Room air enters a clean bench through its roof. The cover of that intake keeps fingers and dropped objects out and holds a prefilter down.

- It closes a recess of 1,300 x 520 mm and finishes flush with the roof.
- It rests on sixteen standoffs with M4 threads, whose tops are 1.2 mm below the roof's face. From the centre, x along the length, they stand at (0, ±251), (±325, ±251), (±640, ±251), (±640, 0) and (±208, ±82.5).
- A 6 mm fleece under it is to be pressed into a gap of 5.6 mm.
- 0.40 m³/s of air passes down through it, with little loss of pressure.
- A 12 mm test finger must not pass.
- It is in sight, and is wiped with 70% ethanol at 10 to 40 °C.
- 600 are needed each year.

A flat sheet of 1.2 mm lies on the standoffs and comes flush with the roof. Coated DC01 is enough for a surface that is only wiped. A turret punch with cluster tools makes thousands of holes without a press tool of its own. The sheet is then levelled, since punching bends it.

The holes are 10 mm, so a 12 mm finger stays out. Rows 13 mm apart, staggered at 15 mm pitch, leave 5 mm webs every way. The 2,919 holes open 0.229 m², and the air passes at 0.40 / 0.229 = 1.7 m/s, a velocity pressure of about 2 Pa.

One row is left out at 208 mm either side of the middle. That gives two plain bands 16 mm wide for the four inner screws, which would not fit in a 5 mm web. Each of the three fields also carries a plain diamond band.

At 1,298 x 518 mm the sheet has 1 mm of play all round.

CAD program (build123d, mm):

```python
"""Grille. Its length lies along y here, so the brief's x is the program's y. The origin is at the centre of the underside."""

from itertools import pairwise
from build123d import *

WIDTH = 1460
WALL = 80
INSIDE = WIDTH - 2 * WALL
T = 1.2
GRILLE_L = INSIDE - 2
GRILLE_W = 518
GRILLE_HOLE, GRILLE_PITCH, GRILLE_ROW = 10, 15, 13
FIELD, DIAMOND = 32, 14  # rows to each of the three fields, and from its middle to the plain band
BAR_X = FIELD // 2 * GRILLE_ROW
CLEAR = {3: 3.4, 4: 4.5, 5: 5.5, 6: 6.6, 8: 9, 12: 13}  # holes for screws,
SIDES = (1, -1)  # right, left
GRILLE_HOLES = [(x, s * 251) for x in (-640, -325, 0, 325, 640) for s in SIDES] + [(s * x, y) for s in SIDES for x, y in ((640, 0), (BAR_X, 82.5), (BAR_X, -82.5))]


def perforated(width, edges, punched, t):
    """A plate with thousands of holes (x, y, d), put together row by row between the edges."""
    faces, x = [], width / 2
    for y0, y1 in pairwise(edges):
        rims = [Wire.make_circle(d / 2, Plane((u, v, 0))) for u, v, d in punched if y0 < v < y1]
        row = Solid.extrude(Face(Wire.make_polygon([(-x, y0), (x, y0), (x, y1), (-x, y1)]), rims), (0, 0, t))
        near, *rest, far = row.faces().sort_by(Axis.Y)
        faces += rest + [near] * (y0 == edges[0]) + [far] * (y1 == edges[-1])
    return Solid(Shell(faces))


def grille_holes():
    """(across, along) of the intake holes: three fields, each with a plain diamond band."""
    rows = [(j, abs((j + FIELD // 2) % FIELD - FIELD // 2)) for j in range(-3 * FIELD // 2, 3 * FIELD // 2 + 1) if abs(j) != FIELD // 2]
    return [(i * GRILLE_PITCH / 2, j * GRILLE_ROW) for j, off in rows for i in range(-FIELD + j % 2, FIELD + 1, 2) if abs(i) + off != DIAMOND]


punched = [(x, y, GRILLE_HOLE) for x, y in grille_holes()] + [(y, x, CLEAR[4]) for x, y in GRILLE_HOLES]
edges = [-GRILLE_L / 2] + [(j + 0.5) * GRILLE_ROW for j in range(-3 * FIELD // 2, 3 * FIELD // 2)] + [GRILLE_L / 2]

result = perforated(GRILLE_W, edges, punched, T)
```
